A robotic mower takes its dock's charging pin through the nose of its hood. We need a lining for that opening that guides the pin in and hides the inside. It will be rubbed and bumped every day, for years, with up to 100 N.

Datum: the ground under the drive axle, x forward. The hood's opening is an oval centred at height 176, 184 x 36 at x = 400 and growing by 1 mm to each side per 60 mm of length toward the nose at x = 445. Two hood bosses for 2.9 mm screws end at (393, ±100), height 177, and are screwed from below.

The pin is 39.4 wide and lies from height 174 to 184, with a tip 15.4 wide. It may arrive 25 mm off centre. Within 60 mm of the centre line stay ahead of x = 391, because the hood moves back toward the chassis. Sun, mud, 20,000 a year.

Daily rubbing favours PP, which is slippery and gives under a knock instead of cracking. It has to be a black, UV-stabilised impact grade, since plain PP turns brittle in the sun. It is moulded as an oval funnel with a wall of 2 mm, about 1.7 mm at the flared sides, that narrows from the hood's opening to a throat at x = 395.

The throat is about 95 x 25 mm inside. At the pin's top edge, 8 mm above the oval's middle, it is still 36 mm wide to each side. A tip 7.7 mm to each side therefore enters up to 28 mm off centre. Beyond about 17 mm the pin's full width touches the throat, and its slanted nose has to push the mower across.

The front edge follows the hood's skin and stands 0.8 mm proud of it, so the pin meets the funnel before the hood's edge. Outside there is 0.5 to 0.6 mm of play to each side in the opening, and up to about 1.4 mm along its upper edge, where the hood's skin ends the funnel short of its full width. Two ears, 2.5 mm thick, reach out to the bosses and take the screws well clear of the pin's way.

The model, in FreeCAD:

```python
"""Nose funnel."""

import math
import FreeCAD as App
import Part
from FreeCAD import Vector

THIN = 2
SIDES = (1, -1)  # left, right
SMALL_CLEAR = 3.2
TAIL_Z = 94
KNEE_Z = 131
CROWN_Z = 290
FLANK = [(445, 0), (436, 68), (409, 136), (366, 191), (310, 228), (235, 254), (139, 267), (30, 269), (-70, 265), (-140, 252), (-219, 211)]  # half plan at the knee
TAIL = [(-219, 211), (-258, 135), (-277, 68), (-283, 0)]
LEAN_SIDE, LEAN_TAIL = 0.15, 0.25  # mm inward for each mm of height
ROOF = [(-300, 202, 175, 182, 178, 148), (-232, 228, 172, 206, 202, 168), (-160, 251, 168, 226, 221, 171), (-90, 266, 167, 241, 235, 178), (-15, 274, 175, 245, 237, 184),
        (65, 276, 187, 242, 226, 185), (140, 272, 194, 231, 209, 182), (205, 262, 190, 222, 206, 174), (265, 249, 177, 212, 203, 164), (322, 232, 159, 203, 198, 150),
        (372, 212, 135, 192, 188, 135), (415, 190, 108, 178, 175, 119), (455, 165, 82, 158, 156, 100)]
ROOF_HALF, STEP_W = 290, 12
NOSE_Z, NOSE_HALF, NOSE_RISE = 176, 92, 18  # oval docking mouth
THROAT_X, THROAT_HALF, THROAT_RISE, MOUTH_X = 395, 52, 14.5, 411
FUNNEL_SCREW = (393, 100, 177)


def outline(points, z=0):
    """A closed wire through corners (x, y, radius)."""
    corners = [Vector(p[0], p[1], z) for p in points]
    bends = []
    for k, corner in enumerate(corners):
        if len(points[k]) < 3:
            bends.append((corner,))
            continue
        u, v = (corner - corners[k - 1]).normalize(), (corners[(k + 1) % len(corners)] - corner).normalize()
        turn = u.getAngle(v)
        inward = (v - u).normalize()
        radius = points[k][2]
        reach = radius * math.tan(turn / 2)
        bends.append((corner - u * reach, corner + inward * (radius * (1 / math.cos(turn / 2) - 1)), corner + v * reach))
    edges = []
    for bend, after in zip(bends, bends[1:] + bends[:1]):
        if len(bend) > 1:
            edges.append(Part.Arc(*bend).toShape())
        edges.append(Part.LineSegment(bend[-1], after[0]).toShape())
    return Part.Wire(edges)


def slope(degrees):
    return math.tan(math.radians(degrees))


def prism(points, z0, z1):
    """The outline at z0, extruded to z1."""
    return Part.Face(outline(points, z0)).extrude(Vector(0, 0, z1 - z0))


def hole(x, y, z0, z1, d):
    return Part.makeCylinder(d / 2, z1 - z0, Vector(x, y, z0))


def drawn_in(points, inset):
    """An open curve that runs anticlockwise, moved inward by inset."""
    moved = []
    for k, (x, y) in enumerate(points):
        way = (Vector(*points[min(k + 1, len(points) - 1)]) - Vector(*points[max(k - 1, 0)])).normalize()
        moved.append((x - way.y * inset, y + way.x * inset))
    return moved


def spline(points, z, parameters):
    curve = Part.BSplineCurve()
    curve.interpolate(Points=[Vector(x, y, z) for x, y in points], Parameters=[float(p) for p in parameters])
    return curve.toShape()


def plan(z, lean=None):
    """The hood's outline at height z."""
    rise = z - KNEE_Z
    side_in, tail_in = (rise * (k if lean is None else lean) for k in (LEAN_SIDE, LEAN_TAIL))
    flank = drawn_in([(x, -y) for x, y in FLANK[:0:-1]] + FLANK, side_in)
    tail = drawn_in(TAIL + [(x, -y) for x, y in TAIL[-2::-1]], tail_in)
    corner = Vector(*flank[-1]) + (Vector(*flank[-2]) - Vector(*flank[-1])).normalize() * ((0.9 * tail_in - 0.5 * side_in) * 1.15)
    flank[0] = tail[-1] = (corner.x, -corner.y)
    flank[-1] = tail[0] = (corner.x, corner.y)
    steps = [math.dist(a, b) for a, b in zip(FLANK, FLANK[1:])]
    run = [sum((steps[::-1] + steps)[:k]) for k in range(len(flank))]
    return Part.Wire([spline(flank, z, run), spline(tail, z, range(len(tail)))])


def flank_body(low):
    return Part.makeLoft([plan(low, slope(1.5)), plan(KNEE_Z), plan(CROWN_Z)], True, True)


def roof_body():
    sections = []
    for x, top, half, edge, foot, low in ROOF:
        left = [(half, edge), (half + STEP_W, foot), (ROOF_HALF, low), (ROOF_HALF, 50)]
        ring = [Vector(x, y, z) for y, z in left + [(-y, z) for y, z in left[::-1]]]
        spine = Part.BezierCurve()
        spine.setPoles([ring[-1], Vector(x, 0, 2 * top - edge), ring[0]])
        sections.append(Part.Wire([spine.toShape(), *(Part.LineSegment(a, b).toShape() for a, b in zip(ring, ring[1:]))]))
    return Part.makeLoft(sections, True, False, False, 8)


def oval(x, half, rise):
    return Part.Wire([Part.Ellipse(Vector(x, half, NOSE_Z), Vector(x, 0, NOSE_Z + rise), Vector(x, 0, NOSE_Z)).toShape()])


def funnel_body(wall):
    inset = wall + 0.3
    back = 1 if wall > 0 else 0
    return Part.makeLoft([oval(THROAT_X - back, THROAT_HALF - 2.3 * (wall + back), THROAT_RISE - wall - 0.2 * back), oval(MOUTH_X + wall / 2, NOSE_HALF - inset, NOSE_RISE - inset),
                          oval(FLANK[0][0] + 15 + back, NOSE_HALF + 0.6 - inset, NOSE_RISE + 0.6 - inset)], True, True)


x, y, z = FUNNEL_SCREW
hood = roof_body().common(flank_body(TAIL_Z)).translated(Vector(0.8, 0, 0))
funnel = funnel_body(0).common(hood)
for side in SIDES:
    funnel = funnel.fuse(prism([(x - 6, side * (y + 6), 2), (x - 6, side * (y - 22)), (THROAT_X + 3, side * (THROAT_HALF + 3)), (MOUTH_X - 3, side * (y - 20)), (x + 6, side * (y + 6), 2)], z - 2.5, z))
    funnel = funnel.cut(hole(x, side * y, z - 3, z, SMALL_CLEAR))
funnel = funnel.cut(funnel_body(THIN))

result = funnel
Part.show(result)
```
